Carry the drive of a robot's last axis through its forearm, from a motor behind the elbow to the wrist. The motor's own peak torque is 28.7 N m, its speed 3,550 rpm.

Levels are from the front end:

- 0 to 26 mm: a splined sleeve, bore 16.97 mm, pressed on.
- 171 and 992 mm: front faces of two 17 x 26 x 5 mm ball bearings. They are fitted from opposite ends, and each needs a shoulder on the side toward the other.
- 1,146 to 1,176 mm: a clamp coupling, bore 17 mm.

Sleeve and coupling both have keyways for 5 x 5 x 14 mm keys. From 29 to 1,144 mm the shaft runs inside another turning tube with a 25.6 mm bore. It must not whirl at full speed. We build 150 a year.

Whirl decides the diameter, not strength. At a keyseat about 14 mm of core is left, and 28,700 / 539 mm³ = 53 MPa at peak torque. On two bearings alone, 821 mm apart, an 18 mm bar would whirl at about 3,200 rpm, too low. The sleeve and the coupling also hold it beyond the bearings, which by estimate lifts this to 4,800 rpm. That has to be tested.

So it starts as bright 42CrMo4 bar of 18 mm, 1,176 mm long, and keeps that size between the bearings. The ends are ground to 17 mm, and the bearing seats 0.012 mm larger. The half-millimetre steps are the shoulders, and each bearing is warmed to slide along the end to its seat.

Two keyseats, 3 mm deep, are milled near the ends. In the 25.6 mm tube the bar has 3.8 mm of room all round.

The model, in CadQuery:

```python
"""Twist shaft. It lies along z with its front end at z = 319, so each level here is 319 more than in the brief."""

import cadquery as cq

SMALL_KEY = (5, 3, 2)
BEARINGS = {"6803": (17, 26, 5)}  # ISO 15
RING_FIT = 0.012
FOREARM_LENGTH = 1225

# A round-ended parallel key of DIN 6885: the nominal size of its shaft, width, sunk, proud, length
TWIST_KEY = (17, *SMALL_KEY, 14)
BAR_EDGE = 1  # chamfer of a bar's ends, before they are ground
TWIST_STUB_END = 315
TWIST_BEARING_LEVELS = (259, 490, 1311)
T_SHAFT_FROM, T_SHAFT_TO = TWIST_STUB_END + 4, FOREARM_LENGTH + 270

# Bright bar, from the level start. Each step runs to a level; keys are given by their middles
T_SHAFT_BAR = 18
T_SHAFT_STEPS = (
    (17, TWIST_BEARING_LEVELS[1] - 2),
    (17 + RING_FIT, TWIST_BEARING_LEVELS[1] + BEARINGS["6803"][2]),
    (18, TWIST_BEARING_LEVELS[2]),
    (17 + RING_FIT, TWIST_BEARING_LEVELS[2] + 7),
    (17, T_SHAFT_TO),
)
T_SHAFT_KEYS = ((TWIST_KEY, T_SHAFT_FROM + 13), (TWIST_KEY, T_SHAFT_TO - 15))


def key_shape(key, level):
    """A key on the +x side of a shaft about z, or its seat."""
    shaft, width, sunk, proud, length = key
    return (
        cq.Workplane("YZ")
        .workplane(offset=shaft / 2 - sunk)
        .center(0, level)
        .slot2D(length, width, 90)
        .extrude(sunk + proud)
    )


def shaft_profile(bar, start, steps):
    """Its outside from front to back, as (diameter, level), with both ends on the axis."""
    levels = [start, *(level for _, level in steps)]
    outside = [(d, level) for k, (d, _) in enumerate(steps) for level in levels[k:k + 2]]
    first, (last, end) = outside[0][0], outside[-1]
    front, back = (max(BAR_EDGE - (bar - d) / 2, 0.48) for d in (first, last))
    return [
        (0, start),
        (first - 2 * front, start),
        (first, start + front),
        *outside[1:-1],
        (last, end - back),
        (last - 2 * back, end),
        (0, end),
    ]


result = (
    cq.Workplane("XZ")
    .polyline([(d / 2, level) for d, level in shaft_profile(T_SHAFT_BAR, T_SHAFT_FROM, T_SHAFT_STEPS)])
    .close()
    .revolve(360, (0, 0), (0, 1))
)
for key, level in T_SHAFT_KEYS:
    result = result.cut(key_shape(key, level))
```
